- Carries 100 A, and 2 kA for one second, from a busbar inside a battery module to a plug outside.
- Positions are from the wall's outer face, along the pin's axis.
- Busbar: lies flat against the part; one M6 screw at 24.5 mm behind, entered from the busbar's side, 5 N m, no room for a nut.
- Insulating housing: moulded round the part from 15 mm behind to 1.5 mm in front, in a boss of 15.6 mm outside diameter. It must hold the part endways.
- Plug: spring fingers press on a 6 mm diameter at 11.9 mm in front.
- Nylon touch cap: sits on the tip at 14 mm. Its stem is 2.9 mm thick and 6.8 long, with 3.6 mm barbs that catch 5.6 mm below the tip.
- No section under 16 mm².
- 50,000 a year.

One piece from busbar to plug avoids a joint, so I turn it from 12 mm copper ETP bar and silver plate it. The bar's own diameter is left as the body.

Two flats are milled on the rear 17.5 mm to make a tab 6 mm thick. The busbar gets a flat face and the tapped M6 hole gets six millimetres of copper, which does without a nut. Beside the hole 33 mm² is left.

A groove 2 mm wide and 1 mm deep in the body lets the moulded housing lock it endways.

The front is turned to 6 mm, with a small chamfer at the tip. A 3 mm hole takes the cap's stem, and a recess of 3.6 mm inside it gives the barbs a ledge 5.4 mm down. That recess is the weakest section: 28.3 less 10.2 leaves 18 mm², or 5.6 A/mm² at 100 A.

CAD program (OpenSCAD, mm):

```openscad
// Pin.

$fn = 96;

PIN_D = 6;
PIN_TIP = 14;
BODY_D = 12;
BODY_END = -1.5;
ANCHOR_D = 10;
ANCHOR_X = -6.5;
ANCHOR_W = 2;
TAB_T = 6;
TAB_ROOT = -15.5;
TAB_END = -33;
BOLT_D = 6;  // M6, ISO 261, for the busbar
BOLT_SINK = 6.4;
BOLT_X = -24.5;
STEM_HOLE = 3;
STEM_L = 5.4;
BARB_D = 3.6;
BARB_L = 1.3;

ledge = PIN_TIP - STEM_L;
hole = ledge - BARB_L - 0.5;
eps = 0.01;

// Half section: radius along x, pin axis along y
module profile() {
    difference() {
        polygon([
            [0, TAB_END],
            [0, hole - 0.9],
            [STEM_HOLE / 2, hole],
            [STEM_HOLE / 2, PIN_TIP],
            [PIN_D / 2 - 0.1, PIN_TIP],
            [PIN_D / 2, PIN_TIP - 0.3],
            [PIN_D / 2, BODY_END],
            [BODY_D / 2, BODY_END],
            [BODY_D / 2, TAB_END + 0.3],
            [BODY_D / 2 - 0.3, TAB_END]
        ]);
        translate([ANCHOR_D / 2, ANCHOR_X])
            square([BODY_D, ANCHOR_W]);
        translate([0, ledge - BARB_L])
            square([BARB_D / 2, BARB_L]);
    }
}

// Countersunk at z = 0, going down
module bolt_hole() {
    translate([0, 0, -TAB_T - eps])
        cylinder(d = BOLT_D, h = TAB_T + 2 * eps);
    translate([0, 0, -BOLT_SINK / 2])
        cylinder(r1 = 0, r2 = BOLT_SINK / 2 + eps, h = BOLT_SINK / 2 + eps);
}

module pin() {
    difference() {
        rotate([0, 90, 0])
            rotate_extrude()
                profile();
        for (side = [0, 1])
            mirror([0, side, 0])
                translate([TAB_END - eps, TAB_T / 2, -BODY_D / 2 - eps])
                    cube([TAB_ROOT - TAB_END + eps, TAB_T, BODY_D + 2 * eps]);
        translate([BOLT_X, -TAB_T / 2, 0])
            rotate([90, 0, 0])
                bolt_hole();
    }
}

pin();
```
